- Carries the upper wheel of a jewellery stand on its top end, and is fitted by hand to a fixed lower rod of 6.35 mm.
- Datum: the lower rod's top face.
- In that face is a socket: a 4.5 mm seat 7.5 mm deep, an M4 thread from 8 to 16 mm, and a drilled hole to 18.5 mm.
- The wheel's hub has a 6.7 mm bore, closed by a flat face that must rest 194.2 mm above the datum and turn freely.
- A clasp with a 6.65 mm bore slides over both rods. Paint adds 0.08 mm to the surface.
- Loads: 12 N down on the top; 0.8 N m of bending at the datum, even if the joint is left a little slack.
- No packed piece may exceed 300 mm.
- Yearly need: 20,000.

A 6.35 mm S235 rod matches the lower one and leaves 0.19 mm of play in the hub once painted. Its top is a full hemisphere. On the hub's flat face it touches at nearly a point, close to the axis, so the wheel turns with little drag.

The lower end is turned in steps. A 4.45 × 7 mm pilot fills the seat and takes the bending if the thread is slack: 800 / 8.65 = 92 MPa, well under 235 MPa. Next comes a 3 mm relief, 1.5 mm long, where the thread runs out. The M4 stud follows, 6 mm long, and ends 14.5 mm below the shoulder, short of the thread's end in the socket.

With its stud the piece is 209 mm long. Stud, pilot and shoulder are masked from paint. The seam's edge has a 0.2 mm chamfer, which helps the clasp across.

CAD program (CadQuery, mm):

```python
"""Upper pole. Shoulder at z = 0, pilot and stud below it; the round tip is the upper wheel's pivot."""

import cadquery as cq

HEIGHT = 457
POLE_D = 6.35
SEAM_Z, SEAM_EDGE = 255, 0.2
SOCKET_D = 4.5
PILOT_D, PILOT_L = SOCKET_D - 0.05, 7  # lines up the two lengths and takes the bending off the thread
STUD_D = 4
STUD_L = 14.5
STUD_LEAD = 0.5
RELIEF_D, RELIEF_L = 3, 1.5
SLEEVE_D = 9.525
PLUG_L = 3
CAP_Z = HEIGHT - SLEEVE_D / 2
UPPER_POLE_L = CAP_Z - PLUG_L - SEAM_Z

pole = (
    cq.Workplane("XY")
    .circle(POLE_D / 2)
    .extrude(UPPER_POLE_L - POLE_D / 2)
    .faces("<Z")
    .edges()
    .chamfer(SEAM_EDGE)
)
tip = cq.Workplane("XY", origin=(0, 0, UPPER_POLE_L - POLE_D / 2)).sphere(POLE_D / 2)
pilot = (
    cq.Workplane("XY")
    .circle(PILOT_D / 2)
    .extrude(-PILOT_L)
    .faces("<Z")
    .edges()
    .chamfer(SEAM_EDGE)
)
relief = cq.Workplane("XY", origin=(0, 0, -PILOT_L)).circle(RELIEF_D / 2).extrude(-RELIEF_L)
stud = (
    cq.Workplane("XY", origin=(0, 0, -STUD_L))
    .circle(STUD_D / 2)
    .extrude(STUD_L - PILOT_L - RELIEF_L)
    .faces("<Z")
    .edges()
    .chamfer(STUD_LEAD)
)

result = pole.union(tip).union(pilot).union(relief).union(stud)
```
